- Two of these carry a drone's liquid tank between its legs, one in front and one behind.
- Leg axes are 276 mm apart; the legs are 20 mm in diameter.
- On each leg a block offers a round socket, 16.25 mm in bore, that opens 30 mm inward of the leg's axis. 
- The tank's flat bottom rests on top. Full, it weighs 11.1 kg; allow 2 g, shared by both.
- The front one also holds the upright tail of an equipment deck, with two horizontal M4 bolts 24 mm either side of the middle.
- Wet with spray; 120 a year.

Round sockets at both ends call for a round tube. I saw it from 16 x 2 mm 6061-T6, drill it in a jig and anodise it.

At 2 g each bearer carries 109 N. Even if all of it pressed on the middle of the 216 mm between the sockets, the moment would be 5.9 N m. With a section modulus of 275 mm³ that is 21 MPa, far below yield.

The length is 254 mm. Each end is glued 19 mm deep in its socket and stops 1 mm short of the leg.

The two 4.5 mm cross holes run horizontally at mid-height. The tank bends the tube up and down, so they lie where the stress is lowest. Both bearers are drilled, although only the front one uses the holes, so they can't be mixed up.

The part in build123d (millimetres):

```python
"""Bearer."""

from build123d import *

CLEAR = {3: 3.4, 4: 4.5, 5: 5.5, 6: 6.6, 8: 9}
LEG_XY = 138
LEG_D = 20
CROSS_D = 16
CROSS_WALL = 2
BEARER_L = 2 * LEG_XY - LEG_D - 2
DECK_TAIL_BOLT_X = 24
UP = (Align.CENTER, Align.CENTER, Align.MIN)
SIDES = (1, -1)


def rod(d, start, way, length, mode=Mode.ADD):
    with Locations(Plane(start, z_dir=way)):
        Cylinder(d / 2, length, align=UP, mode=mode)


def drill(d, start, way, depth):
    rod(d, start, way, depth, Mode.SUBTRACT)


def ring(d, bore, plane=Plane.XY):
    with BuildSketch(plane) as section:
        Circle(d / 2)
        Circle(bore / 2, mode=Mode.SUBTRACT)
    return section.sketch


with BuildPart() as bearer:
    extrude(ring(CROSS_D, CROSS_D - 2 * CROSS_WALL, Plane.YZ), BEARER_L / 2, both=True)
    for s in SIDES:
        drill(CLEAR[4], (s * DECK_TAIL_BOLT_X, -CROSS_D, 0), (0, 1, 0), 2 * CROSS_D)

result = bearer.part
```
